- Final gear of a robot car's drive; it also carries and turns the wheel.
- Datum: its axis, z = 0 at the gearbox seam, z outward. Millimetres.
- Driver: 9 teeth, module 0.5, 20 degrees, shift +0.45, tip radius 2.92, root radius 1.8, axis 11.25 away, z = 5.0 to 7.7. Ratio 4:1.
- A 2 mm steel pin on the axis ends at z = 12 and must turn with this part. Another gear on that pin ends at z = 5.3.
- Housing wall from z = 7.9 to 9.2, with a 5.6 hole that supports the part.
- Wheel socket from z = 10.2 to 18.2, for the standard end: 5.4 round, 3.7 across flats.
- Torque up to 40 mN·m at stall; 160 rpm running free.
- A hand can press 20 N on the tyre, at z = 26.7.
- Quantity: 10,000 a year, two per car.

Gear and shaft are one piece, so the torque from gear to shaft never depends on a press fit. Acetal gives good teeth and runs straight in the housing's hole.

Thirty-six teeth, shifted by -0.45, fit the 9-tooth driver at 11.25 mm. They are 1.9 mm wide, inside the driver's length. A 6.8 mm collar, 0.3 mm high, takes end thrust on the housing and keeps the teeth off the wall.

The shaft is weakest where the flats begin. With 20 N at 16.5 mm, bending is 330 N·mm on about 10 mm³, or 33 MPa, roughly half of acetal's yield with the steel pin not counted.

The pin presses into a blind bore of 1.95 mm, 6.5 mm deep, whose floor sets its position. A separate 1.8 mm hole cores the shaft's tip, which evens out the wall. A 0.4 mm chamfer leads the wheel on.

The model, in build123d:

```python
"""Output gear."""

from math import acos, copysign, cos, pi, radians, sin, tan
from build123d import *

SHAFT_D, SHAFT_FLATS = 5.4, 3.7  # the standard shaft end of TT gear motors
SHAFT_SHOULDER, SHAFT_END = 10.2, 18.2
TIGHT = 0.05  # interference of the pressed plastic seats
DRAFT, LEAD_IN = 0.7, 0.3
MODULE, PRESSURE, BACKLASH = 0.5, 20, 0.05
OUTPUT_Z = 36
PINION_SHIFT = 0.45
OUTPUT_TIP = 9.33
PIN_D = 2
CORE_PIN_L = 24
OUTPUT_LEVELS = (5.5, 7.4, 7.7)
THRUST_D = 6.8
LOW = (Align.CENTER, Align.CENTER, Align.MIN)
CUT = Mode.SUBTRACT


def brick(x, y, z, mode=Mode.ADD):
    """A block between limits; a single number is a width about zero."""
    x, y, z = ((-v / 2, v / 2) if isinstance(v, (int, float)) else v for v in (x, y, z))
    with Locations((x[0], y[0], z[0])):
        Box(x[1] - x[0], y[1] - y[0], z[1] - z[0], align=Align.MIN, mode=mode)


def rounds(d, z0, z1, at=((0, 0),), mode=Mode.ADD, draft=0, plane=Plane.XY):
    """Bosses or holes of diameter d at z0, which narrow toward z1 by the draft."""
    end = d - 2 * abs(z1 - z0) * tan(radians(draft))
    low, high = (d, end) if z1 > z0 else (end, d)
    with Locations(*[plane.location * Pos(x, y, min(z0, z1)) for x, y in at]):
        if draft:
            Cone(low / 2, high / 2, abs(z1 - z0), align=LOW, mode=mode)
        else:
            Cylinder(d / 2, abs(z1 - z0), align=LOW, mode=mode)


def bore(d, mouth, end, at=((0, 0),)):
    """A straight hole with a lead-in chamfer at its mouth."""
    rounds(d, mouth, end, at, CUT)
    rounds(d + 2 * LEAD_IN, mouth, mouth + copysign(LEAD_IN, end - mouth), at, CUT, 45)


def polar(r, angle):
    return r * cos(angle), r * sin(angle)


def half_tooth(r, teeth, shift, module=MODULE, backlash=BACKLASH):
    """Half the angle that an involute tooth takes up at radius r."""
    pitch_r, alpha = module * teeth / 2, radians(PRESSURE)
    here = acos(min(1, pitch_r * cos(alpha) / r))
    thickness = module * (pi / 2 + 2 * shift * tan(alpha)) - backlash
    return thickness / (2 * pitch_r) + (tan(alpha) - alpha) - (tan(here) - here)


def gear_outline(teeth, shift, z=0, tip=None, root=None, phase=0, module=MODULE, backlash=BACKLASH):
    """Involute spur teeth, the first on +x, or phase pitches further round."""
    pitch_r = module * teeth / 2
    root, tip = root or pitch_r - module * (1.25 - shift), tip or pitch_r + module * (1 + shift)
    start = max(root, pitch_r * cos(radians(PRESSURE)))
    flank = [(r, half_tooth(r, teeth, shift, module, backlash)) for r in (start, (start + tip) / 2, tip)]
    with BuildSketch() as tooth:
        with BuildLine():
            for side in (-1, 1):
                ThreePointArc(*[polar(r, side * half) for r, half in flank])
            ThreePointArc(*[polar(tip, side * flank[2][1]) for side in (-1, 0, 1)])
            Polyline(*[polar(r, side * flank[0][1]) for r, side in ((start, -1), (root - module / 2, -1), (root - module / 2, 1), (start, 1))])
        make_face()
    with BuildSketch(Plane.XY.offset(z)) as sketch:
        with PolarLocations(0, teeth, start_angle=360 * phase / teeth):
            add(tooth.sketch)
        Circle(root)
    return sketch.sketch


def shaft_end(start):
    """Journal, two flats, a lead-in and a hole that cores the tip."""
    with BuildPart() as end:
        rounds(SHAFT_D, start, SHAFT_END)
        chamfer(end.edges().sort_by(Axis.Z)[-1], 0.4)
        for y in ((SHAFT_FLATS / 2, SHAFT_D), (-SHAFT_D, -SHAFT_FLATS / 2)):
            brick(2 * SHAFT_D, y, (SHAFT_SHOULDER, SHAFT_END), CUT)
        rounds(1.8, SHAFT_END, CORE_PIN_L / 2 + 1.4, mode=CUT, draft=DRAFT)
    return end.part


back, face, thrust = OUTPUT_LEVELS
with BuildPart() as gear:
    extrude(gear_outline(OUTPUT_Z, -PINION_SHIFT, back, OUTPUT_TIP), amount=face - back)
    rounds(THRUST_D, face, thrust)
    add(shaft_end(thrust))
    bore(PIN_D - TIGHT, back, CORE_PIN_L / 2)

result = gear.part
```
